Under each motor of a 43 g toy drone, something must close the motor's housing and stand on the ground. Datum: centre of the housing's lower face, z up.

- The floor is at z −10.5.
- The housing is 9.4 mm across outside, with a 7.4 mm bore at its mouth.
- The motor's rear face is at z 2.5. If its press fit relaxes, the motor must not drop more than 0.5 mm.
- On the outboard side the housing has a catch: 2.0 mm wide, reaching 5.4 mm from the axis, with a flat top at z 9.5 and a long ramp below.
- Two 0.6 mm leads leave the motor on the inboard side, through a gate in the housing's wall, 2.4 mm wide and open below, up to z 2.5.
- Folded, a neighbour leaves 6.5 mm of room from the axis on the outboard side.
- It goes on by hand, without tools or loose fasteners, and comes off for repair.
- Four per aircraft: 1,200,000 a year.

With 1.2 million a year, the mould should open straight, without slides. That shapes the snap: a strap whose window is open from below, so a blade of the mould can rise through it.

The foot is ABS, a hollow cone that narrows to a small rounded tip on the floor. A spigot enters the bore and ends at z 2.4, 0.1 mm under the motor. With 0.15 mm of play over the catch, a loose motor can drop 0.25 mm.

The strap is 5 mm wide and about 1.17 mm thick, and reaches 5.9 mm from the axis. It must spread 0.6 mm over 9.7 mm of length to pass the catch. Its two legs beside the window follow the housing's curve, so their inner corners lie 0.94 mm from the bending axis, more than half the thickness: 3 × 0.94 × 0.6 / 9.7² = 1.8% strain, close under the 2% or so that ABS stands for occasional use. This strain pulls at the inner corner of the strap's root, which could crack if it were sharp, so it has a 0.3 mm radius, a quarter of the strap's thickness. A square edge on the housing would ride on this radius and could keep the strap from snapping home, so the housing's designer is asked for a 0.3 mm chamfer on its lower outer edge. A chamfer at the strap's top starts it over the ramp.

A 2.4 mm gate in the spigot lets the leads out.

CAD program (CadQuery, mm):

```python
"""Foot. Closes the motor's housing, here called the pod, and keeps the motor from dropping out.

Origin on the motor's axis at the floor, z up, +x outboard: the brief's datum lies at z 10.5 here.
"""

import math
import cadquery as cq

WALL = 1.0
PLAY = 0.1              # a side, between mouldings
MOTOR_L = 16.0
MOTOR_Z = 29.0          # top face of the can
POD_BOTTOM = 10.5
POD_R = (4.7, 4.46)     # at the bottom, at the top
POD_BORE_R = 3.7        # at its mouth
CATCH = (5.4, 2.0, 9.5)          # reach, width and height of the pod's catch
CATCH_PLAY = 0.15               # over the catch, so that the strap snaps home on a long motor
STRAP_R = (4.73, 5.9)           # the foot's snap strap hugs the pod; it is a full wall thick
STRAP_W = 5.0
ROOT_R = 0.3            # in the inner corner at the strap's root; a chamfer as large on the pod's lower edge clears it
WIRE_GATE = 2.4


def rib(x0, x1, width, z0, z1, draft):
    """A rib or window of that size at z0, centred on y 0, which narrows toward z1."""
    e = abs(z1 - z0) * math.tan(math.radians(draft))
    return (
        cq.Workplane("XY", origin=((x0 + x1) / 2, 0, z0))
        .rect(x1 - x0, width)
        .workplane(offset=z1 - z0)
        .rect(x1 - x0 - 2 * e, width - 2 * e)
        .loft(ruled=True)
    )


def strap_root():
    """Rounds the corner between the foot's shoulder and the strap; it runs 0.01 into both."""
    r, z = STRAP_R[0] - ROOT_R + 0.01, POD_BOTTOM + ROOT_R - 0.01
    return (
        cq.Workplane("XZ")
        .moveTo(r, z - ROOT_R)
        .radiusArc((r + ROOT_R, z), -ROOT_R)
        .lineTo(r + 2 * ROOT_R, z)
        .lineTo(r + 2 * ROOT_R, z - 2 * ROOT_R)
        .lineTo(r, z - 2 * ROOT_R)
        .close()
        .revolve(360, (0, 0, 0), (0, 1, 0))
    )


top, bore, window = MOTOR_Z - MOTOR_L - PLAY, POD_BORE_R - 0.01, CATCH[1] / 2 + 0.2
catch = POD_BOTTOM + CATCH[2] + CATCH_PLAY

foot = (
    cq.Workplane("XZ")
    .moveTo(0.5, 0)
    .radiusArc((1.2, 0.6), -0.72)
    .lineTo(2.1, 5.2)
    .lineTo(POD_R[0] - 0.05, POD_BOTTOM - 1.6)
    .lineTo(POD_R[0], POD_BOTTOM)
    .lineTo(bore, POD_BOTTOM)
    .lineTo(bore - 0.03, top - 0.3)
    .lineTo(bore - 0.25, top)
    .lineTo(bore - WALL - 0.04, top)
    .lineTo(bore - WALL - 0.1, POD_BOTTOM - 2.4)
    .lineTo(1.15, 5.6)
    .lineTo(0.55, 2.4)
    .lineTo(0, 2.4)
    .lineTo(0, 0)
    .close()
    .revolve(360, (0, 0, 0), (0, 1, 0))
)

# gate for the motor's leads
foot = foot.cut(rib(-6, -1.5, WIRE_GATE, top, POD_BOTTOM, 2))

(inner, outer), low, high, half = STRAP_R, POD_BOTTOM - 1.2, catch + 1.6, STRAP_W / 2
band = (
    cq.Workplane("XZ")
    .polyline([
        (bore, low), (outer, low), (outer, POD_BOTTOM), (outer - 0.1, high),
        (inner + 0.55, high), (inner + 0.1, high - 0.5), (inner, POD_BOTTOM), (bore, POD_BOTTOM),
    ])
    .close()
    .revolve(360, (0, 0, 0), (0, 1, 0))
)
arms = (
    cq.Workplane("XY", origin=(4.5, 0, low))
    .rarray(1, window + half, 1, 2)
    .rect(9, half - window)
    .extrude(POD_BOTTOM - low)
)
strap = rib(0, 9, STRAP_W, POD_BOTTOM, high, 0.5)
strap_window = rib(4, 9, 2 * window, POD_BOTTOM, catch, 0.5)

foot = (
    foot
    .union(band.intersect(arms))
    .union(band.intersect(strap).cut(strap_window))
    .union(strap_root().intersect(strap).cut(strap_window))
)

result = foot
```
